- Holds a light flap over the inlet inside a robot vacuum's dust bin, so that dirt stays in when the fan stops.
- Datum: middle of the flap's pivot axis; x along it, y up the wall, z into the bin. The wall's inner face is z = -1.15 mm. The wall leans 3° from plumb, its foot further into the bin.
- Flap: PP, 1.7 g, 76 mm wide and 1.15 mm thick, lying on the wall and hanging 19 mm down. A round bead, 2 mm thick, runs along its axis and goes on as a 3 mm pivot at each end.
- It must swing inward by 70° and fall shut by its own weight.
- The inlet is 71 mm wide; its top edge is 3.6 mm under the axis.
- The bin is clear ABS, open at the top.
- Fine dust, hair, rinsing with water.
- 100,000 a year.

A flap of 1.7 g shuts only if its pivots are loose. I give them bearings 2.3 mm square for 2 mm pins: dust has corners to fall into, and nothing binds. The flap's centre of mass lies 8.5 mm below the axis and 0.5 mm to the wall's side, so it would hang 3.4° off a plumb wall. This wall's lean takes up 3° of that, and the lower edge comes to rest about 0.1 mm off the wall.

The bearings are open toward the wall, and the wall itself closes them. So the flap is laid into the hinge, both go into the bin together, and the hinge is glued on. There is nothing to snap or bend. It is ABS like the bin, so one adhesive suits both sides.

The piece is a bar, 2.6 mm high, with an ear at each end. The bar's lower edge runs 1.6 mm above the axis, and the flap's corner sweeps a radius of 1.15 mm, so it passes freely. The ears end 3 mm below the axis, just above the inlet's edge. Over the bearings 1.2 mm of material is left. All pockets face one way, so the mould needs no slide.

The part in CadQuery (millimetres):

```python
"""Flap hinge."""

import math
import cadquery as cq

DRAFT = 1  # degrees
THROAT_X = 36
FLAP_T = 1.15

FLAP_X, FLAP_PIN = THROAT_X + 2, (2, 3)  # half its width; its pivots


def make_flap_hinge():
    """z = 0 lies on the bin's wall, 1.15 behind the brief's datum, the pivot axis. The wall shuts the two open bearings."""
    reach, thick = FLAP_X + FLAP_PIN[1] + 0.3, 2 * FLAP_T + 1.2
    lean = thick * math.tan(math.radians(DRAFT))

    plan = cq.Sketch().rect(2 * (reach + 1.6), 7.2).vertices().fillet(1)
    bar = cq.Workplane("XY", origin=(0, 0.6, 0)).placeSketch(plan).extrude(thick, taper=DRAFT)

    # the gap between the arms, widest at the top
    gap = (
        cq.Workplane("XY", origin=(0, -1.2, thick))
        .rect(2 * (FLAP_X + 0.3 + lean), 5.6 + 2 * lean)
        .extrude(-thick, taper=DRAFT)
    )
    bearings = cq.Workplane("XY").rect(2 * reach, 2 * FLAP_T).extrude(2 * FLAP_T)
    return bar.cut(gap).cut(bearings)


result = make_flap_hinge()
```
